At the tail of a 16 kg art robot, one plate takes the ceiling tether: a chain that may pull with the machine's whole weight (160 N) while leaning up to 45° any way, an air coupling and an electrical connector. Measured from the middle of the frame's end, it is held by M5 screws at (±66, ±25.4) to two horizontal 25.4 mm square tubes centred 25.4 mm above and below, and the space behind is open above the upper tube, save for a 3 mm gusset that lies on it, whose nearest M5 screw heads, at x = ±16, reach 8 mm above the tube. The M20 air union sits at x = 42 and the connector at x = -42, with a 20 mm body, a 32 mm square flange and four M3 screws on a 25 mm square; the chain ends in a quick link of 4 mm wire whose gate opens 10 mm.

The quick link has to pass behind the plate, so its eye must stand above the upper tube. I put an 8 mm hole in a 16 mm wide ear, 49.5 mm above the middle, where the space behind is free. The ear's root has 6 mm fillets.

Thickness is 6 mm: the link's 10 mm gate passes over it, and it gives the M3 connector screws a full thread without nuts. At a 45° lean, 113 N pulls outward. If the 16 mm strip above the central 44 mm window carried this alone between its bolts, 113 × 132 / 4 = 3.7 N m would give about 39 MPa, which is low for 6061-T6.

The body is 156 × 76.2 mm and covers the height of both tubes. Both ports are 20.5 mm holes. The outline and holes are laser cut, and only the four M3 threads are drilled and tapped afterwards.

The part in CadQuery (millimetres):

```python
"""Tether plate. Carries the air coupling, and the connector on four tapped holes; its ear is the eye for the chain."""

import cadquery as cq

TUBE = 25.4
HALF = TUBE / 2
BLOCK_Z = -HALF - 2 * TUBE
M5_CLEAR = 5.5
TETHER_T, TETHER_W, TETHER_BOLT, TETHER_PORT, TETHER_PORT_D, TETHER_WINDOW = 6, 156, 66, 42, 20.5, 44
SOCKET_SCREW, SOCKET_THREAD = 12.5, 3
EYE_Z, EYE_D, EYE_R = -14, 8, 8
SIGNS = (-1, 1)

SOCKET_SCREWS = [(a * SOCKET_SCREW, b * SOCKET_SCREW) for a in SIGNS for b in SIGNS]
TETHER_TAPS = [(x - TETHER_PORT, y) for x, y in SOCKET_SCREWS]

h, eye = 3 * HALF, EYE_Z - BLOCK_Z

ear = (
    cq.Workplane("XY")
    .moveTo(EYE_R, 0)
    .lineTo(EYE_R, eye)
    .threePointArc((0, eye + EYE_R), (-EYE_R, eye))
    .lineTo(-EYE_R, 0)
    .close()
    .extrude(TETHER_T)
)

result = (
    cq.Workplane("XY")
    .rect(TETHER_W, 2 * h)
    .extrude(TETHER_T)
    .edges("|Z")
    .fillet(6)
    .union(ear)
    .edges("|Z")
    .edges(cq.selectors.BoxSelector((-2 * EYE_R, h - 1, -1), (2 * EYE_R, h + 1, TETHER_T + 1)))
    .fillet(6)
    .faces(">Z")
    .workplane(origin=(0, 0, 0))
    .pushPoints([(0, eye)])
    .hole(EYE_D)
    .pushPoints([(0, 0)])
    .hole(TETHER_WINDOW)
    .pushPoints([(s * TETHER_PORT, 0) for s in SIGNS])
    .hole(TETHER_PORT_D)
    .pushPoints([(a * TETHER_BOLT, b * TUBE) for a in SIGNS for b in SIGNS])
    .hole(M5_CLEAR)
    .pushPoints(TETHER_TAPS)
    .hole(SOCKET_THREAD)
)
```
